Please design the insulation between the live parts of a power strip and its earthed aluminium channel.

Measure from the channel's inner floor and its cord end. The channel is 42 mm wide inside and 947 long. Screw ports stick out of both side walls; their undersides are 18.6 mm above the floor, with 0.4 mm fillets at the wall. Plastic covers sit 0.8 mm above the floor and have openings in their backs. A mains circuit board lies 4.8 to 6.4 mm above the floor, and its edges come within 1.5 mm of the side walls.

An M4 earth stud stands 9 mm from the cord end and 10 mm left of centre, seen from the cord end with the floor down. Its 8 mm toothed washer must bite bare metal. The part goes in from an open end before anything else and must stay down without adhesive. Air is at 0 to 45 °C. Yearly need: 4,000.

With 0.8 mm under the covers there is room for a film only. I take 0.5 mm polycarbonate V0, cut on a steel-rule die, with both long edges folded up warm round a 1 mm inner radius.

The folded sides stand 18 mm high. That covers the board's edges with more than 11 mm to spare, and it puts the film's edges just under the screw ports, which keep it from lifting. No adhesive is needed. It has 0.2 mm of play at each side wall, so it slides in from the end.

Polycarbonate grows about 42 µm/m·K more than aluminium: 944 mm x 30 K gives 1.2 mm. The film is 944 mm long, so it has 3 mm of room in the channel.

A 13 mm hole round the stud leaves 2.5 mm all round the toothed washer, so the washer bites metal, not film, as long as the film lies at the cord end when the nut is tightened.

The part in CadQuery (millimetres):

```python
"""Liner."""

import cadquery as cq

PANEL_L, BLANK_L, END_BLANK_L = 128, 25, 8.5
TAKE_UP = 1.5  # room at the far end for the row of outlets to vary in length and grow when warm
C19_COUNT, C19_PITCH, C19_START = 4, 56, PANEL_L  # IEC 60320 sheet J
C13_COUNT, C13_PITCH = 16, 35  # IEC 60320 sheet F
C13_START = C19_START + C19_COUNT * C19_PITCH + BLANK_L
LENGTH = C13_START + C13_COUNT * C13_PITCH + END_BLANK_L + TAKE_UP
SIDE, WALL = 45, 1.5
INNER = SIDE / 2 - WALL
STUD_X = 9
STUD_Y = 10
LINER_T, LINER_R, LINER_H, LINER_HOLE, LINER_PLAY = 0.5, 1, 18, 13, 0.2
LINER_L = LENGTH - 3  # room for the film to grow when warm

half = INNER - LINER_PLAY
channel = (
    cq.Workplane("XY", origin=(LINER_PLAY, 0, LINER_T))
    .box(LINER_L, 2 * (half - LINER_T), LINER_H, centered=(False, True, False))
    .faces("<Z").edges("|X").fillet(LINER_R)
)
hole = (
    cq.Workplane("XY")
    .center(STUD_X, STUD_Y)
    .circle(LINER_HOLE / 2)
    .extrude(LINER_H)
)
liner = (
    cq.Workplane("XY", origin=(LINER_PLAY, 0, 0))
    .box(LINER_L, 2 * half, LINER_H, centered=(False, True, False))
    .faces("<Z").edges("|X").fillet(LINER_R + LINER_T)
    .cut(channel)
    .cut(hole)
)

result = liner
```
